Design the male connector on top of a prosthetic knee, to which the wearer's socket is clamped. 10 a year.

Upward it must fit any standard receiver: four faces undercut by 14 degrees, 17.5 mm across the top, 10.5 mm high, on a dome of 25 mm radius whose flat top is 23.6 mm across. Set screws press on the four faces.

Downward it joins an aluminium 7075 head, which forms the rest of the dome. The head offers a round recess of 25 mm, 4.3 mm deep below the flat, and under it a central hole of up to 18 mm that ends 16 mm below the flat. A 5 mm set screw can reach that hole from the front, 11 mm down.

It bears 125 N m of bending at each stair, and must never rock, turn or loosen. The four faces must end up square to the leg. Sweat reaches it.

Rocking is the danger: a joint that opens at each step soon loosens. The pyramid therefore sits on a flange of 24.9 mm, pulled down by an M18 × 1 stud. At 80 N m the stud pulls with about 30 kN. On a ring from 18 to 24.9 mm the joint then stays shut up to 30 kN × 4.7 mm = 140 N m, above the 125.

The undercut alone would leave a neck 12.3 mm square at the flat, which bears 125,000/307 = 410 MPa. That calls for tempered 42CrMo4. A sharp corner there would at least double the stress, to over 800 MPa at each stair, and in time crack the neck. So it has a root radius of 1.5 mm all round. The narrowest section is then 13.1 mm square and bears 125,000/375 = 333 MPa. At the radius the peak is about 1.8 times that, or 600 MPa, which the steel bears. On each face the root reaches less than 2 mm out, within the 2.6 mm undercut.

A thread stops where it likes, so the 4 mm flange leaves 0.3 mm of the recess for a shim. It is lapped until the faces come square at full torque. The set screw then jams the thread.

Under the flange a rounded relief of 16.2 mm eases the load into the stud. A 10 mm hollow in the stud's end saves about 5 g and stops short of the relief.

Stud and flange are turned in one clamping and the faces milled. Nickel keeps off sweat.

CAD program (CadQuery, mm):

```python
"""Knee pyramid. Its stud, at 80 N m, pulls its flange onto the head with 30 kN, and the flange stays shut up to 140 N m of bending.

The shim under it is lapped until the faces come square at that torque; a set screw then jams the thread."""

import math
import cadquery as cq

DOME_FLAT = 11.8
PYRAMID_TOP, PYRAMID_H, PYRAMID_ANGLE, PYRAMID_CORNERS = 17.5, 10.5, 14, 20.5
PYRAMID_ROOT = 1.5  # the radius between neck and flat, against fatigue
STUD, STUD_END, STUD_RELIEF, STUD_HOLLOW = 18, 15.5, (16.2, 1.6), (10, 7)
PYRAMID_FLANGE = 24.9
PYRAMID_FLANGE_T = 4


def pyramid():
    """The standard male pyramid, standing on z = 0, with a rounded root."""
    half, head, foot = PYRAMID_TOP / 2, PYRAMID_H, -0.01  # the root runs out just under the flat, so that the solids cross cleanly
    neck = half - (head - foot) * math.tan(math.radians(PYRAMID_ANGLE))
    wedge = (
        cq.Workplane("XZ", origin=(0, 15, 0))
        .polyline([(-DOME_FLAT, -1), (DOME_FLAT, -1), (DOME_FLAT, foot), (neck, foot),
                   (half, head), (-half, head), (-neck, foot), (-DOME_FLAT, foot)])
        .close()
        .extrude(30)
        .edges(cq.selectors.BoxSelector((-neck - 1, -1, foot - 0.1), (neck + 1, 1, foot + 0.1)))
        .fillet(PYRAMID_ROOT)
    )
    room = cq.Workplane("XY").circle(DOME_FLAT).extrude(PYRAMID_ROOT)  # room for the root's corners
    return (
        cq.Workplane("XY")
        .circle(PYRAMID_CORNERS / 2)
        .extrude(PYRAMID_H)
        .union(room)
        .intersect(wedge)
        .intersect(wedge.rotate((0, 0, 0), (0, 0, 1), 90))
    )


relief_r = STUD_RELIEF[1] / 2
pyramid_stud = (
    cq.Workplane("XZ")
    .moveTo(0, 0)
    .lineTo(DOME_FLAT, 0)
    .lineTo(PYRAMID_FLANGE / 2, -0.5)
    .lineTo(PYRAMID_FLANGE / 2, -PYRAMID_FLANGE_T)
    .lineTo(STUD_RELIEF[0] / 2 + relief_r, -PYRAMID_FLANGE_T)
    .threePointArc(
        (STUD_RELIEF[0] / 2, -PYRAMID_FLANGE_T - relief_r),
        (STUD_RELIEF[0] / 2 + relief_r, -PYRAMID_FLANGE_T - STUD_RELIEF[1]),
    )
    .lineTo(STUD / 2, -PYRAMID_FLANGE_T - STUD_RELIEF[1])
    .lineTo(STUD / 2, 0.7 - STUD_END)
    .lineTo(STUD / 2 - 0.7, -STUD_END)
    .lineTo(0, -STUD_END)
    .close()
    .revolve(360, (0, 0), (0, 1))
)

r, deep = STUD_HOLLOW[0] / 2, STUD_HOLLOW[1]
hollow = (
    cq.Workplane("XZ", origin=(0, 0, -STUD_END))
    .polyline([(0, 0), (r, 0), (r, deep), (0, deep + r * math.tan(math.radians(20)))])
    .close()
    .revolve(360, (0, 0), (0, 1))
)

result = pyramid().union(pyramid_stud).cut(hollow)
```
